Coolant leaves a pump impeller with strong swirl, passes round the rim of a 76 mm disc and must flow back inward to the next impeller's 30 mm eye with most of that swirl removed. Six of these vanes do this in each of three stages, standing between the disc and a flat chamber floor 5.5 mm above it; the floor has a central hole of 31.5 mm. The six together take about 0.23 N m from the liquid, and the yearly need is 144,000.

Each vane carries little: 0.23 N m over six vanes at a mean radius of 27 mm is 1.4 N. Thickness is therefore a matter of flow and welding. At 0.8 mm, six vanes block about 7 % of the circle at their outer ends.

The shape is one arc of 17 mm radius over 91 degrees, between radii of 18 and 36 mm. At the outer end it lies about 18 degrees from the circumference, to take in the swirling flow. At the inner end it stands at about 72 degrees, so the liquid leaves almost radially. The inner end stays outside the floor's hole.

A single radius and a constant height of 5.5 mm allow it to be blanked from 304 strip and curved on a multi-slide, which suits this number. Short straight tails of 1 mm finish both ends. The edges are laser-welded through disc and floor.

The part in build123d (millimetres):

```python
"""Guide vane. The origin is the centre of its arc, 20.5 mm from the pump's axis, at the disc's upper face."""

from math import acos, degrees, radians, tan
from build123d import *

VANE_T = 0.8
TAIL = 1
GUIDE_ARC = (17, 20.5, 18, 36)
GUIDE_H = 5.5


def sheet_section(line, t, bend):
    """Section of sheet t thick along its middle line; bend is the inside radius, or one for each corner."""
    with BuildSketch() as section:
        with BuildLine():
            FilletPolyline(*line, radius=[r + t / 2 for r in bend] if isinstance(bend, tuple) else bend + t / 2)
        trace(line_width=t)
    return section.sketch.clean()


def vane_angles(radius, offset, inner, outer):
    """Where a vane starts on its own circle and how far it runs, in whole degrees."""
    start, end = (round(degrees(acos((r * r - radius ** 2 - offset ** 2) / (-2 * radius * offset)))) for r in (inner, outer))
    return start, end - start


radius = GUIDE_ARC[0]
t = VANE_T
height = GUIDE_H
angle = vane_angles(*GUIDE_ARC)[1]

corner = Vector(radius, radius * tan(radians(angle / 2)))
with BuildPart() as strip:
    with BuildSketch():
        add(sheet_section([(radius, -TAIL), corner, Vector(radius, TAIL).rotate(Axis.Z, angle)], t, radius - t / 2))
    extrude(amount=height)

result = strip.part
```
